A 190 mm underwater hull needs a front wall that keeps out 1.0 MPa and passes a 1,150 N forward hoisting pull from a central post into the hull; the yearly need is 25. Behind it, the nose tube offers a 180 mm land for 12 mm and a 178 mm seal bore to 32 mm; ahead of it, a flooded cap has a 180 mm bore, and each neighbour has six M4 screws 7 mm from its mouth, at 30° from the top and every 60°, and a slot at the keel for a 4 mm pin at 8 mm. On the front face, measured from the axis, the post has a 12 mm pilot 1.5 mm long and four M4 screws at 18.5 mm radius on the diagonals, a sealed 14 mm connector stem passes through 50 mm above, and two M5 studs for trim weights stand 54 mm below and 35 mm to either side.

A dome would be lighter, but post, connector and weights all want a flat face. I turn a flat plate with an integral spigot from 6061-T6 and hard anodise it.

The plate is 12 mm thick and spans a radius of 78 mm inside the spigot. At the centre the post's pilot recess leaves 10 mm. Taken as simply supported, the stress there is 1.25 x 1.0 x (78/10)² = 76 MPa, well below the alloy's yield of about 240.

The spigot carries two O-ring grooves 2.8 mm deep, which squeeze 3.53 mm rings by a fifth. Its screw holes are outside them. Everything that fastens to the front face goes into blind, flat-bottomed threads that leave at least 3 mm of metal. Only the connector's 14 mm hole goes through, and its mouth is chamfered for the stem's O-ring.

At full pull each post screw takes 288 N. A thin rim, 13 mm long, locates the cap and takes its screws in flooded space.

The part in OpenSCAD (millimetres):

```openscad
// Front bulkhead.

$fn = 96;

HULL_R = 95;
BULKHEAD_Y = 1510;
CAP_Y = 1522;
EDGE = 0.5;  // lead-in chamfers
JOINT_R = 90;
JOINT_STEP = 1;
JOINT_PLAY = 0.04;
SPIGOT_LENGTH = 32;
SPIGOT_LAND = 12;
SPIGOT_WALL = 12;
GROOVES = [16, 23.5];
GROOVE_WIDTH = 4.8;
GROOVE_DEPTH = 2.8;
JOINT_SCREW_AT = 7;
JOINT_BEARINGS = [30:60:330];
// a pin in a slot lets each joint close one way only
INDEX_BEARING = 180;
INDEX_AT = 8;
INDEX_PIN_D = 4;
INDEX_DEPTH = 6.5;
STEM_D = 14;
DIAGONALS = [45:90:315];
TOW_PILOT = [12, 1.5];  // diameter, depth
TOW_SCREW_R = 18.5;
RISER_Z = 50;
WEIGHT_STUDS = [[-35, -54], [35, -54]];
BLIND_THREAD = 6.5;  // what screws and studs take of the bulkhead's blind holes
COARSE = [[4, 0.7], [5, 0.8]];  // thread size, pitch
BULKHEAD_THICK = CAP_Y - BULKHEAD_Y;
HULL_FN = 240;
eps = 0.01;

// A hull joint's male outline, from its shoulder round its end to the bore.
function spigot(land = JOINT_R) =
    let (seal = land - JOINT_STEP - JOINT_PLAY,
         root = land - JOINT_STEP - GROOVE_DEPTH)
    [
        [land - JOINT_PLAY, 0],
        [land - JOINT_PLAY, -SPIGOT_LAND + EDGE],
        [seal, -SPIGOT_LAND - EDGE],
        for (start = GROOVES) each [
            [seal, -start],
            [root, -start],
            [root, -start - GROOVE_WIDTH],
            [seal, -start - GROOVE_WIDTH]
        ],
        [seal, -SPIGOT_LENGTH + 1.5],
        [seal - EDGE, -SPIGOT_LENGTH],
        [land - SPIGOT_WALL + EDGE, -SPIGOT_LENGTH],
        [land - SPIGOT_WALL, -SPIGOT_LENGTH + EDGE]
    ];

// The outside of a cylindrical hull section, with the broken edges that show as seams.
function barrel(length) = [
    [HULL_R - EDGE, length],
    [HULL_R, length - EDGE],
    [HULL_R, EDGE],
    [HULL_R - EDGE, 0]
];

BULKHEAD_OUTLINE = concat(
    spigot(),
    [
        [JOINT_R - SPIGOT_WALL, 0],
        [0, 0],
        [0, BULKHEAD_THICK],
        [JOINT_R - 7, BULKHEAD_THICK],
        [JOINT_R - 7, BULKHEAD_THICK + SPIGOT_LAND + 1],
        [JOINT_R - 1.3, BULKHEAD_THICK + SPIGOT_LAND + 1],
        [JOINT_R - 0.3, BULKHEAD_THICK + SPIGOT_LAND],
        [JOINT_R - 0.3, BULKHEAD_THICK]
    ],
    barrel(BULKHEAD_THICK)
);

// A drilled hole, from its mouth at the origin up +z.
module bore(d, depth, sink = 0, flat = false) {
    r = d / 2;
    tip = flat ? 0 : r / tan(59);
    mouth = sink > 0
        ? [[sink / 2, -eps], [sink / 2, 0], [r, sink / 2 - r]]
        : [[r, -eps]];
    rotate_extrude()
        polygon(concat([[0, -eps]], mouth, [[r, depth], [0, depth + tip]]));
}

module tapped(size, thread, depth, flat = false) {
    bore(size - lookup(size, COARSE), depth, flat = flat);
    translate([0, 0, -eps])
        cylinder(d = size, h = thread + eps);
}

module index_hole() {
    bore(INDEX_PIN_D - 0.02, INDEX_DEPTH + 0.7);
}

// Points a hole at the hull's axis, from r out on a bearing.
module inward(bearing, y, r = JOINT_R) {
    rotate([0, bearing, 0])
        translate([0, y, r])
            rotate([180, 0, 0])
                children();
}

// Points a hole aft from the bulkhead's front face.
module aft(x, z) {
    translate([x, BULKHEAD_THICK, z])
        rotate([90, 0, 0])
            children();
}

module spigot_holes() {
    for (b = JOINT_BEARINGS)
        inward(b, -JOINT_SCREW_AT) tapped(4, 7.2, 9);
    inward(INDEX_BEARING, -INDEX_AT) index_hole();
}

module bulkhead_holes() {
    spigot_holes();
    inward(INDEX_BEARING, BULKHEAD_THICK + INDEX_AT) index_hole();
    for (b = JOINT_BEARINGS)
        inward(b, BULKHEAD_THICK + JOINT_SCREW_AT) tapped(4, 8.5, 10);
    aft(0, RISER_Z) bore(STEM_D, BULKHEAD_THICK + 3, sink = 15.6);
    aft(0, 0) bore(TOW_PILOT[0], TOW_PILOT[1] + EDGE, flat = true);
    for (b = DIAGONALS)
        aft(TOW_SCREW_R * sin(b), TOW_SCREW_R * cos(b))
            tapped(4, BLIND_THREAD + 1.1, BLIND_THREAD + 2.2, flat = true);
    for (p = WEIGHT_STUDS)
        aft(p[0], p[1])
            tapped(5, BLIND_THREAD + 1.25, BLIND_THREAD + 2.5, flat = true);
}

difference() {
    rotate([-90, 0, 0])
        rotate_extrude($fn = HULL_FN)
            polygon(BULKHEAD_OUTLINE);
    bulkhead_holes();
}
```
